We need the bar that divides the upper from the lower beads in a pocket abacus. Take the bar's centre, in the plane of the rods, as datum: x lengthwise, z to the rear.

- **Rods:** seven bamboo sticks, 3 mm thick, cross it at right angles at z = 0, 14.7 mm apart about x = 0. It must grip them without splitting.
- **Frame ends:** inner faces at x = ±54, with slots 2.9 mm wide from z = -3 to z = 2, which pass through a wall 1.2 mm thick into a hollow that ends at x = ±57.3.
- **Rear forks:** at x = ±7.35, 0.9 mm thick, with slots 3 mm wide that bottom at z = 6.6.
- **Table:** at z = -7.25 when the abacus lies face down.

Beads with flat ends 4.4 mm across strike either side with up to 30 N. The user must find columns 1, 4 and 7 from the front, without paint. It must not go in back to front. Moulds have no slides. Quantity: 100,000 a year.

The forks and the frame slots suit a bar 3 mm thick and 13.2 mm high. Between frame and fork it spans 47 mm, so 30 N gives 353 N·mm. At a rod hole about 15 mm³ of section modulus is left, hence 24 MPa, which ABS carries.

It is moulded with the pull along the rod holes, so these need no slides. It parts at half its thickness, with 5° of draft both ways, and is gated on the end of a tongue.

The holes are hexagons, 2.9 mm across the flats. Six flats bite the stick, and the free corners spare the bar from splitting. Countersinks on both faces lead the rods in.

The tongues fill the off-centre slots 0.1 mm tight, so a reversed bar keeps the frame from closing. Dots 0.3 mm proud mark columns 1, 4 and 7 and clear the table by 0.35 mm. A fine raised line on the rear edge stops short of the forks.

CAD program (CadQuery, mm):

```python
"""Beam. Drafted both ways from the parting line, which runs along the middle of its edges."""

import math

import cadquery as cq

LENGTH = 117
BORDER = 4.5
EDGE = 0.5
GRIP, LEAD = 0.1, 0.3  # interference and lead-in of tongues and rods
RODS, PITCH, ROD_D = 7, 14.7, 3
BEAM_T = 3
BEAM_H, BEAM_DRAFT, BEAM_GAP = 13.2, 5, 0.5  # the gap is at each end
BEAM_L = LENGTH - 2 * (BORDER + BEAM_GAP)
LINE_R = 0.15  # the fine line along its back edge
LAND = PITCH + 3  # where the line is left off and the forks bear
TONGUE_L, TONGUE_FRONT, TONGUE_BACK = 3, 3, 2  # off centre, so that the dots can only face the front
DOT_R, DOT_H, DOT_EVERY = 0.9, 0.3, 3  # unit dots on the front edge
ROD_X = [(rod - (RODS - 1) / 2) * PITCH for rod in range(RODS)]

beam = cq.Workplane("XZ").rect(BEAM_L, BEAM_H).extrude(BEAM_T / 2, taper=BEAM_DRAFT)
tongues = (
    cq.Workplane("XZ")
    .center(0, (TONGUE_BACK - TONGUE_FRONT) / 2)
    .rect(BEAM_L + 2 * TONGUE_L, TONGUE_FRONT + TONGUE_BACK)
    .extrude(BEAM_T / 2, taper=BEAM_DRAFT)
)
beam = beam.union(tongues)

# Lead-ins on the tongues and for the rods
beam = (
    beam.faces("<Y")
    .edges()
    .filter(lambda e: abs(abs(e.Center().x) - (BEAM_L + TONGUE_L) / 2) < TONGUE_L / 4)
    .chamfer(LEAD)
)
beam = (
    beam.copyWorkplane(cq.Workplane("XZ", origin=(0, -BEAM_T / 2, 0)))
    .pushPoints([(x, 0) for x in ROD_X])
    .cskHole(ROD_D - 2 * LEAD, ROD_D + 2 * LEAD, 90)
)

# Six flats bite into each rod, and the corners between them spare the beam
corner_r = (ROD_D - GRIP) / 2 / math.cos(math.pi / 6)
corners = [
    (corner_r * math.cos(i * math.pi / 3), corner_r * math.sin(i * math.pi / 3))
    for i in range(6)
]
flats = cq.Workplane("XZ")
for rod_x in ROD_X:
    flats = flats.polyline([(rod_x + x, z) for x, z in corners]).close()
beam = beam.cut(flats.extrude(BEAM_T / 2)).mirror("XZ", union=True)

# The line along the back edge, and the unit dots
line = (
    cq.Workplane("YZ", origin=(LAND / 2, 0, BEAM_H / 2))
    .circle(LINE_R)
    .extrude((BEAM_L - LAND) / 2 - EDGE)
)
dots = (
    cq.Workplane("XZ")
    .pushPoints([(x, DOT_R - DOT_H - BEAM_H / 2) for x in ROD_X[::DOT_EVERY]])
    .sphere(DOT_R)
)
beam = beam.union(line).union(line.mirror("YZ")).union(dots)

result = beam
```
